- Two of these line a fork in an aluminium drive hub and hold a steel dowel between them; 600 a year.
- They soften the stop when a rotor arrives at 21 rad/s with 3.4 mJ, 12.75 mm from its axis.
- The dowel is 2.5 mm across and parallel to the rotor's axis. It must be free to shift radially, but have no play in turning.
- Fork: flat walls 3.75 mm from the dowel's axis, 4 mm deep, straight from radius 10.2 to the rim at 15.5.
- The rotor's face is 3.5 mm in front of the hub's face.
- When the drive is pushed on, the dowel may be about 12 degrees out, and must find its way in.
- 5 to 60 °C; the buffers come off with the drive before any bake.

Cushion and funnel are one outline, laser-cut from 4 mm polyurethane sheet of 70 Shore A. One shape serves both sides of the fork.

The pad is 2.5 mm thick and fills the space from wall to dowel with no play. Its face is flat, so the dowel can slide radially. I estimate 26 to 50 N/mm. At the soft end, 3.4 mJ presses the dowel in by √(2 x 3.4 / 26) = 0.5 mm, a fifth of the thickness. That is for room temperature. The stiffness is still to be tested, at 5 and 60 °C too.

A horn stands 3 mm out of the fork and leaves 0.5 mm to the rotor. Its slope opens the gap by 2.5 mm on each side, which is 11 degrees at the dowel's radius; the dowel's own chamfer adds another degree.

A foot 2 mm wide rests on the hub's front face. It sets the depth when the piece is bonded and takes the push of a dowel that arrives off centre.

CAD program (OpenSCAD, mm):

```openscad
// Drive buffer. One of two jaws of 70 Shore A that line the hub's fork. The dog can slide radially between them, and sinks in 0.5 at a stop.

$fn = 96;

DOG_D = 2.5;
DRIVE_T = 4;
BUFFER_W = 2.5;
BUFFER_T = 4;
HORN_L = 3;
HORN_W = 2;
FUNNEL_L = 4;  // the funnel finds the dog within 12 degrees either way
FORK_W = DOG_D + 2 * BUFFER_W;

face = DOG_D / 2;
back = FORK_W / 2;

module buffer() {
    linear_extrude(height = BUFFER_T, center = true)
        polygon([
            [face, FUNNEL_L - HORN_L],
            [back, -HORN_L],
            [back + HORN_W, -HORN_L],
            [back + HORN_W, 0],
            [back, 0],
            [back, DRIVE_T],
            [face, DRIVE_T]
        ]);
}

buffer();
```
